Batteries, wiring and a moving actuator sit in the open front of a stairlift's carriage. Close it with something a fitter can take off quickly. Heights are above the floor, widths from the carriage's middle.

The opening has a 30 mm steel lip down each side, its outer edge at 268 mm. M5 threads are set in the lips at 251 mm, at heights of 250, 530 and 810. The floor plate's underside is at 97, and the head cover starts at 845. Two cranks, 8 mm thick and centred at 28 mm either side, swing through the front from the bottom up to 206 height. Three 4 mm leads pass through with each crank, along its inner face.

Behind the opening's middle, at 733 height, a 36 mm washer on the drive shaft's end turns 1 mm behind the lips' face. The gearbox case round it stands still, 11 mm behind that face. Between about 390 and 440 height the actuator comes to 1 to 2 mm behind it.

The platform folds up in front, and at about 190 height it comes to about 6 mm from the lips' face. Above 240 it stays over 45 mm off. People brush against the cover and lean on it. It must not rust when mopped. 300 a year.

With about 6 mm to the folded platform at 190 height, there is no room there for a dished or folded cover. Higher up there is, but a plain sheet is the simplest to make, so it is flat throughout: 1.5 mm aluminium 5052-H32, laser-cut and powder-coated. It weighs about 1.6 kg and leaves over 4 mm to the platform.

Alone, the sheet is too limp to lean on. It spans 476 mm between the lips, and a push F in the middle bends it by about 0.017 × F × 476² / 21,600, which is 1 mm at about 6 N. Any lean near the washer would then press it on the turning steel. So a firm rubber ring, 70 Shore A, is glued to its back round the washer once the sheet is coated. It is a separate piece, 46 mm in the bore, 80 mm outside and 11 mm thick, centred on the cover's middle at 733 height, and rests on the gearbox case. A 300 N lean there squeezes the ring, with its 3,365 mm² and about 5.5 N/mm² of stiffness, by 300 × 11 / (3,365 × 5.5), or 0.2 mm. Over the ring's bore the sheet dips by about 0.05 × 300 × 23² / 21,600, or 0.4 mm. That leaves 0.4 mm of the 1 mm to the washer. The cover will still touch the actuator when leaned on there, but that sways by only about 3 mm and takes the push on its pin. Elsewhere the sheet bows in, and a 300 N lean on a sample must show that it springs back.

It spans the lips fully, 536 mm wide, and runs from 97 to 844 mm, 1 mm short of the head cover. Six 5.5 mm holes give the M5 screws some play, so the cover fits without filing.

Two notches, open at the bottom, let the cranks through. Each is 23 mm wide, 5.5 mm clear on the outer side of a crank and 9.5 mm on the inner, and ends in a round at 220 mm. With 5.5 mm on the inner side too, the leads would take up all but about 1 mm of it, and could chafe on the edge as the platform folds. The 4 mm more leaves them 5 mm. Because the notches are open, the cover lifts off past the cranks without taking the platform apart, once its top is swung out by about 15 mm to bring the ring clear of the washer. The edges are broken before coating, as hands meet them.

The part in CadQuery (millimetres), which is the sheet without its glued-on ring:

```python
"""Front cover, drawn lying flat: X is the width from the carriage's middle, Y the height above the floor, and Z points outward from the lips' face."""

import cadquery as cq

SEAM = 268
FOOT_Z = 97
SKIRT_Z = 845
LIP_X = 251
FRONT_T = 1.5
FRONT_SCREWS = (250, 530, 810)
WINDOW_Z = 220
CRANK_X = 28
CRANK_SLOT = 19
LEAD_ROOM = 4  # more on each notch's inner side, where the leads run along the crank


cover = (
    cq.Workplane("XY", origin=(0, FOOT_Z, 0))
    .box(2 * SEAM, SKIRT_Z - 1 - FOOT_Z, FRONT_T, centered=(True, False, False))
    .edges("|Z")
    .fillet(2)
)

notches = (
    cq.Workplane("XY")
    .pushPoints([(s * (CRANK_X - LEAD_ROOM / 2), FOOT_Z) for s in (-1, 1)])
    .slot2D(2 * (WINDOW_Z - FOOT_Z), CRANK_SLOT + LEAD_ROOM, 90)
    .extrude(FRONT_T)
)

holes = (
    cq.Workplane("XY")
    .pushPoints([(s * LIP_X, z) for s in (-1, 1) for z in FRONT_SCREWS])
    .circle(5.5 / 2)
    .extrude(FRONT_T)
)

# After coating, a rubber ring 80 x 46 x 11 is glued to the back at (0, 733), to keep the sheet off the turning washer
result = cover.cut(notches).cut(holes)
```
